Each leg of a laser cutter's table joins a 203.2 mm wide side member, whose underside is 489.8 mm above the floor, to a 117.6 mm square foot plate whose top is at 110 mm. Sheets of up to 20 t lie on the table, and the worst-placed leg carries 12 kN of that straight down. Slag carts 490 mm wide roll between legs whose centres are 670 mm apart, and they will knock against them. Slag and sparks fall all round. A year's machines take 1,120 legs.

A square tube cut off at both ends does this job without any other operation. The two neighbours set its length: 489.8 - 110 = 379.8 mm.

The section is 101.6 x 101.6 x 6.35 mm in S355. Its 2,316 mm² carries 12 kN at 5 MPa, so the plate's weight does not decide the size. Knocks from loaded carts do: a 6.35 mm wall resists dents, and a wide tube gives a long weld at both ends. It leaves 8 mm of foot plate all round for the lower weld, and sits well inside the side member's width for the upper one.

Between two legs 568 mm stay free, and 552 mm between their foot plates, so a cart passes with 31 mm on each side.

CAD program (CadQuery, mm):

```python
"""Leg. z = 0 is its lower end, which stands on the foot plate 110 mm above the floor."""

import cadquery as cq

DUCT = 203.2
DUCT_WALL = 6.35
FRAME_TOP = 693
LEG = 101.6
LEG_Z = 110


def box_section(w, h, wall, length, plane="XY"):
    """A length of hollow steel section, w along the plane's x, from the plane along its normal."""
    outer = cq.Workplane(plane).rect(w, h).extrude(length).edges("|Z").fillet(2 * wall)
    bore = (
        cq.Workplane(plane)
        .rect(w - 2 * wall, h - 2 * wall)
        .extrude(length)
        .edges("|Z")
        .fillet(wall)
    )
    return outer.cut(bore)


leg = box_section(LEG, LEG, DUCT_WALL, FRAME_TOP - DUCT - LEG_Z)

result = leg
```
